The nodding head of a robot hangs on this bracket, on top of its neck. Datum: the nod axis, x along it, z up, the front toward -y.

The neck tube is 40 mm outside, 30 inside for cables, and ends at z = -36. It has M4 threads in front at z = -45 and -54. An 8 mm shaft runs in two flanged F608 bearings (22 × 7, flange 25 × 1.5), with clips at x = ±32. A motor seats at x = 32, with M3 threads at ±14 in y and z. An encoder's tab needs an M4 thread at x = -32, z = -24.

In front there is 38 mm of room, screw heads included. Beyond it hangs the face display, down to z = -36; a driver can come in from the front below that. The motor twists with 3 N m; people push the head sideways with 100 N. Build rate: 200 a year.

I mill it from one aluminium block, 64 × 54 × 82 mm, so that both bearing seats and the neck socket stay true to each other. A 40 mm slot leaves two 12 mm cheeks. A 100 N side push at the axis bends one cheek by about 2 MPa; the seats and screws set its thickness, not strength.

Both bearing bores go straight through and can be bored in line. The flanges stop in counterbores 1.5 mm deep on the outer faces.

The motor's screws enter from inside the slot, so the opposite cheek has 7 mm holes for a driver. Below, a 40 mm socket takes the tube against a 6 mm floor, which has a 30 mm hole for cables. The two neck screws go in from the front, where heads reach 31 mm. The slot's corners have an 8.5 mm radius for a stout cutter.

The part in CadQuery (millimetres):

```python
"""Yoke."""

import cadquery as cq

SEAT_FIT = 0.01  # bearing seats M7


class Neck:
    d = 40  # bearing 6808
    bore = 30


YOKE_X, YOKE_Y, YOKE_GAP, YOKE_TOP, YOKE_FLOOR, YOKE_SOCKET, YOKE_BOTTOM = 32, 27, 20, 22, -30, -36, -60
YOKE_SCREWS, WORM_SCREW, PITCH_TETHER = (-45, -54), 14, 24
PITCH_BEARING = (22, 7, 12.5)
PITCH_FLANGE = (25, 1.5)
PITCH = {3: 0.5, 4: 0.7, 5: 0.8, 6: 1, 8: 1.25, 10: 1.5}
CLEAR = {3: 3.4, 4: 4.5, 5: 5.5, 6: 6.6, 8: 9, 10: 11}

DRIVER_HOLE, TETHER_THREAD, FLANGE_SEAT = 7, 7, PITCH_FLANGE[0] + 0.4

right = cq.Workplane("YZ", origin=(YOKE_X, 0, 0))
left = cq.Workplane("YZ", origin=(-YOKE_X, 0, 0))
front = cq.Workplane("XZ", origin=(0, -YOKE_Y, 0))

gap = (
    cq.Workplane("XY", origin=(0, 0, YOKE_FLOOR))
    .box(2 * YOKE_GAP, 2 * YOKE_Y, 100, centered=(True, True, False))
    .edges("|Y")
    .fillet(8.5)
)

yoke = (
    cq.Workplane("XY", origin=(0, 0, YOKE_BOTTOM))
    .box(2 * YOKE_X, 2 * YOKE_Y, YOKE_TOP - YOKE_BOTTOM, centered=(True, True, False))
    .cut(gap)
)

# Neck socket and bore
yoke = (
    yoke.copyWorkplane(cq.Workplane("XY", origin=(0, 0, YOKE_SOCKET)))
    .circle(Neck.d / 2)
    .cutBlind(-30)
    .copyWorkplane(cq.Workplane("XY", origin=(0, 0, YOKE_TOP)))
    .hole(Neck.bore)
)

# Pitch bearings and their flanges
yoke = (
    yoke.copyWorkplane(right)
    .hole(PITCH_BEARING[0] - SEAT_FIT)
    .copyWorkplane(right)
    .circle(FLANGE_SEAT / 2)
    .cutBlind(-PITCH_FLANGE[1])
    .copyWorkplane(left)
    .circle(FLANGE_SEAT / 2)
    .cutBlind(PITCH_FLANGE[1])
)

# Worm screws in one arm, driver holes in the other
yoke = (
    yoke.copyWorkplane(right)
    .rarray(2 * WORM_SCREW, 2 * WORM_SCREW, 2, 2)
    .circle(CLEAR[3] / 2)
    .cutBlind(-YOKE_X)
    .copyWorkplane(left)
    .rarray(2 * WORM_SCREW, 2 * WORM_SCREW, 2, 2)
    .circle(DRIVER_HOLE / 2)
    .cutBlind(YOKE_X)
)

# Blind tether thread, drilled three pitches deeper
yoke = (
    yoke.copyWorkplane(left)
    .pushPoints([(0, -PITCH_TETHER)])
    .circle(4 / 2)
    .cutBlind(TETHER_THREAD)
    .copyWorkplane(left)
    .pushPoints([(0, -PITCH_TETHER)])
    .circle(round(4 - PITCH[4], 1) / 2)
    .cutBlind(TETHER_THREAD + 3 * PITCH[4])
)

# in front, where a driver reaches them under the face display
yoke = (
    yoke.copyWorkplane(front)
    .pushPoints([(0, z) for z in YOKE_SCREWS])
    .circle(CLEAR[4] / 2)
    .cutBlind(-12)
)

result = yoke
```
